The right drive wheel of a pallet robot shares a swinging frame with a castor. Design the frame's main plate, 100 a year. Take the pivot as datum and look from the wheel's side: a 60 mm boss passes through the plate at the pivot. The wheel's axis is 250 mm to the left and 35 mm lower. Its reducer has a 170 mm flange, a 109.9 mm spigot and eight M8 screws on 146 mm, and must sit square to the pivot although the frame is welded. A 150 mm long castor pad is centred 250 mm to the right, its top 55 mm up. Rubber buffers 140 mm either side end 98.5 mm up, and must be met when the wheel has moved 10 mm. The floor is 160 mm below. The wheel brings 3.4 kN; a second plate, 81.5 mm from this one between middles and on the wheel's side, shares the castor's 3.4 kN, which acts up to 60 mm off-centre in any direction. The castor's centre lies between the two, 42 mm from the second plate's middle.

The plate is 15 mm S355, laser-cut. Welding will pull it out of true, so the reducer's seat is finished afterwards: a 174 mm face, 1 mm deep on the wheel's side, round the 110 mm bore. A laser can't hold the spigot's 0.1 mm of play, so it leaves that bore 2 mm small, and the bore is finished to 110 H8 with the face. Three 6.6 mm holes hold the welded frame for that work, and the pivot is bored in the same clamping.

Round the wheel's axis the outline has a 92 mm radius, which leaves 5 mm outside the seat and 33 mm to the floor. The top edge lies 92.9 mm over the pivot. That is 5.6 mm under the buffers, the amount by which the plate rises there when the wheel moves 10 mm.

Where the castor pad begins, the plate is 37 mm deep. The castor swivels, and its load is worst when it acts 36 mm beyond the pad's centre and 48 mm towards this plate. The plate then takes 3,400 N x (42 + 48) / 81.5 = 3,755 N, at 75 + 36 = 111 mm from where the pad begins. On 15 x 37² / 6 = 3,420 mm³ that gives about 122 MPa, about a third of the steel's 355 MPa, which leaves room for shocks. The pivot hole is 60.4 mm, so the boss slips in for welding.

The model, in build123d:

```python
"""Rocker arm B."""

import math
from functools import cache
from build123d import *

FRAME_TOP = 360
TUBE = 80
FRAME_LOW = FRAME_TOP - TUBE
CASTOR_X = 500
CASTOR_H = 200
PAD = (150, 180, 15)
WHEEL_D = 250
AXLE_Z = WHEEL_D / 2
PIVOT_X = 250
PIVOT_Z = 160
ROCKER_TRAVEL = 10
ARM_T = 15
ARM_R = 92
HUB_SEAT_D, HUB_SEAT = 174, 1  # faced after welding, square to the pivot's bore
FIXTURE_SCREWS = [(0, 104), (115, -35), (170, 70)]  # from the wheel's axis
BOSS_D = 60
BUFFER_H = 20
BUFFER_REACH = 140
RIVET_HEAD = 1.5
ARM_TOP = FRAME_LOW - RIVET_HEAD - BUFFER_H - ROCKER_TRAVEL * BUFFER_REACH / PIVOT_X
HUB_SPIGOT = 110
HUB_PCD = 146
HUB_SCREWS = 8
CLEAR = {3: 3.4, 4: 4.5, 5: 5.5, 6: 6.6, 8: 9, 12: 13.5}  # ISO 273 clearance holes
LOW = (Align.CENTER, Align.CENTER, Align.MIN)
ALONG = {"X": (0, 90, 0), "Y": (-90, 0, 0), "Z": (0, 0, 0)}


def outline(*corners):
    """A flat shape from corners (x, y) or (x, y, radius)."""
    with BuildSketch() as shape:
        Polygon(*[c[:2] for c in corners], align=None)
        for c in corners:
            if len(c) > 2:
                fillet(shape.vertices().sort_by_distance((*c[:2], 0))[0], c[2])
    return shape.sketch


def rod(d, z0, z1, mode=Mode.ADD):
    with Locations((0, 0, z0)):
        Cylinder(d / 2, z1 - z0, align=LOW, mode=mode)


def pegs(d, axis, points, length, mode=Mode.ADD):
    """Cylinders along an axis, centred on the points."""
    with Locations(*[Location(p, ALONG[axis]) for p in points]):
        Cylinder(d / 2, length, mode=mode)


def holes(d, axis, points, length):
    pegs(d, axis, points, length, Mode.SUBTRACT)


def circle_of(pcd, count, start=None):
    first = 180 / count if start is None else start
    return [(pcd / 2 * math.cos(a), pcd / 2 * math.sin(a)) for a in (math.radians(first + 360 / count * k) for k in range(count))]


def rocker_nose():
    """Corners of this plate, and of the second one, over the castor's pad, about the pivot."""
    pad, castor, top = CASTOR_H + PAD[2] - PIVOT_Z, CASTOR_X - PIVOT_X, ARM_TOP - PIVOT_Z
    tip = castor + 40
    return [(castor - PAD[0] / 2 - 8, pad, 30), (tip, pad), (tip, top - 12, 8), (BUFFER_REACH + 30, top, 40)]


ARM_HUB = (-PIVOT_X, AXLE_Z - PIVOT_Z)


@cache
def make_arm_plate():
    """A rocker arm without its seat: about the pivot, with the wheel's axis at -X."""
    low = ARM_HUB[1] - ARM_R
    with BuildPart() as arm:
        with BuildSketch():
            add(outline((-PIVOT_X - ARM_R, low, ARM_R), (30 - PIVOT_X, low, ARM_R), (30, -48, 60), *rocker_nose(), (-PIVOT_X - ARM_R, ARM_TOP - PIVOT_Z, ARM_R + 30)))
            Circle((BOSS_D + 0.4) / 2, mode=Mode.SUBTRACT)
        extrude(amount=ARM_T)
        with Locations(ARM_HUB):
            rod(HUB_SPIGOT, 0, ARM_T, Mode.SUBTRACT)
            holes(CLEAR[8], "Z", circle_of(HUB_PCD, HUB_SCREWS), 3 * ARM_T)
            holes(CLEAR[6], "Z", FIXTURE_SCREWS, 3 * ARM_T)  # they hold the welded rocker while it is bored
    return arm.part


@cache
def make_rocker_arm_b():
    """The right one: its wheel's side is +Z."""
    with BuildPart() as arm:
        add(make_arm_plate())
        with Locations(ARM_HUB):
            rod(HUB_SEAT_D, ARM_T - HUB_SEAT, ARM_T, Mode.SUBTRACT)
    return arm.part


result = make_rocker_arm_b()
```
